A satellite antenna with compass stands at the rear of a drone on a carbon rod 4 mm in diameter, and this part holds the rod upright on the hub's upper plate. The plate is 1.9 mm thick and about 40 mm wide at the mast, with two 3.4 mm holes 11.5 mm either side of the rod's axis, reached from below. The rod must turn for aligning the compass, then stay put, and must come out for transport damage; antenna and head weigh about 37 g with their centre 160 mm above the plate, shaken at up to 3 g in spray. Sixty a year.

The load is light: 1.1 N at 3 g, 134 mm above the foot, bends the rod with 0.15 N m. What matters is that the rod stands without rocking, so its hole is 4.1 mm wide and 18 mm deep, more than four diameters.

That gives a body 15 mm across and 26 mm high, on a flange 31 mm across and 5 mm thick. The flange has two M3 threads 11.5 mm from the axis, for screws from below; they clear the body by 2.5 mm.

An M3 thread in one side, 18 mm above the plate, takes a screw that presses on the rod. Loosened, it lets the rod turn or come out.

Being round, the foot is turned and parted from 6061 bar, and its three threads are drilled in a jig. It is anodised with the threads masked. The top tapers to 9 mm.

The part in build123d (millimetres):

```python
"""Mast foot."""

from build123d import *

UP = (Align.CENTER, Align.CENTER, Align.MIN)
POINT = 0.3  # a drill's point, in diameters
LEAD_IN = 0.4
MAST_X = -228
MAST_D = 4
FOOT_D = 31
FOOT_T = 5
FOOT_BODY = 15
FOOT_H = 26
FOOT_SCREW = 11.5
MAST_SEAT = 18
MAST_LOCK = 18
MAST_HOLE = MAST_D + 0.1


def turned(*profile):
    """A solid of revolution about z from (diameter, z) corners."""
    with BuildPart() as solid:
        with BuildSketch(Plane.XZ):
            Polygon(*[(d / 2, z) for d, z in profile], align=None)
        revolve(axis=Axis.Z)
    return solid.part


def drilled(d, depth, thread=0, thread_depth=0):
    """What a drill, and a tap after it, take out from z = 0 down."""
    mouth = [(thread, 0), (thread, -thread_depth), (d, -thread_depth)] if thread else [(d, 0)]
    return turned((0, 0), *mouth, (d, -depth), (0, -depth - POINT * d))


FOOT_SCREWS = [(MAST_X, s * FOOT_SCREW) for s in (-1, 1)]

with BuildPart() as piece:
    add(turned((0, 0), (FOOT_D, 0), (FOOT_D, FOOT_T - LEAD_IN), (FOOT_D - 2 * LEAD_IN, FOOT_T), (FOOT_BODY, FOOT_T), (FOOT_BODY, FOOT_H - 3), (FOOT_BODY - 6, FOOT_H), (0, FOOT_H)))
    with Locations((0, 0, FOOT_H)):
        add(drilled(MAST_HOLE, MAST_SEAT), mode=Mode.SUBTRACT)
    with Locations(*[(x - MAST_X, y) for x, y in FOOT_SCREWS]):
        Hole(3 / 2)
    with Locations(Plane.YZ * Pos(0, MAST_LOCK)):
        Cylinder(3 / 2, FOOT_D, align=UP, mode=Mode.SUBTRACT)

result = piece.part
```
